The window of a robot's outdoor camera needs a retaining frame that a wiper can run across. Centre everything on the window, with y up.

The glass is 52 mm across and stands 3 mm above a flange 60 mm across. The flange's front is level with the floor of a pocket in the camera's aluminium front piece. The pocket is 3.04 mm deep, 78.6 wide and 96.6 high, with arched top and bottom. An O-ring behind the flange pushes back with an estimated 300 N. The front piece has M3 threads at x ±30, y ±22.

A 3 mm wiper shaft comes through at y −40. Its rubber blade sweeps over glass and frame and must not catch on anything. Sun and rain fall on it, and reflections near the lens are unwelcome. Make 200 a year.

The blade decides the thickness. At 3.04 mm the frame is 0.04 mm above the glass and level with the pocket's rim, so the rubber meets no step worth the name. The screws are countersunk for the same reason; their heads are 1.9 mm deep, which this sheet can hold.

It is a flat piece, laser cut from 5052, with the screw holes countersunk afterwards. The outline follows the pocket with 0.3 mm of room all round. The 52.4 mm hole clears the glass by 0.2 mm a side and overlaps the flange by 3.8 mm. That ring of overlap presses the glass onto its O-ring, with about 75 N on each of the four M3 screws.

A 4 mm hole at y −40 passes the wiper shaft with 0.5 mm a side, so the shaft goes through metal and the glass stays whole. Black anodising keeps reflections from the lens and protects the face under the blade.

The part in CadQuery (millimetres):

```python
"""Camera frame. z = 0 is the back of the camera's 9 mm front piece, so the frame lies from z = 5.96 to 9."""

import cadquery as cq

CLEAR = {3: 3.4, 4: 4.5, 5: 5.5, 6: 6.6, 8: 9, 10: 11}  # ISO 273 medium
PLATE_3 = 3.04
POD_R = 53
POD_HALF = 44
POD_BLEND = 10
BEZEL_T = 9
WINDOW_RIM = 5
GLASS = (52, 3)
FRAME_SCREWS = (60, 44)
WIPER_DROP = 40

WINDOW_SEAT = BEZEL_T - PLATE_3


def sunk(body, places, d):
    """Clearance holes, countersunk for ISO 10642 heads."""
    return (
        body.faces(">Z")
        .workplane(origin=(0, 0, BEZEL_T))
        .pushPoints(places)
        .cskHole(CLEAR[d], 2 * 1.12 * d, 90)
    )


def pod_outline(inset=0):
    seat = cq.Workplane("XY", origin=(0, 0, WINDOW_SEAT))
    sides = seat.rect(2 * (POD_HALF - inset), 3 * POD_R).extrude(PLATE_3)
    return (
        seat.circle(POD_R - inset)
        .extrude(PLATE_3)
        .intersect(sides)
        .edges("|Z")
        .fillet(POD_BLEND - inset)
    )


frame = (
    pod_outline(WINDOW_RIM)
    .faces(">Z")
    .workplane(origin=(0, 0, BEZEL_T))
    .hole(GLASS[0] + 0.4)
)
frame_holes = [(u * FRAME_SCREWS[0] / 2, v * FRAME_SCREWS[1] / 2) for u in (-1, 1) for v in (-1, 1)]
frame = sunk(frame, frame_holes, 3)
frame = (
    frame.faces(">Z")
    .workplane(origin=(0, 0, BEZEL_T))
    .pushPoints([(0, -WIPER_DROP)])
    .hole(4)
)

result = frame
```
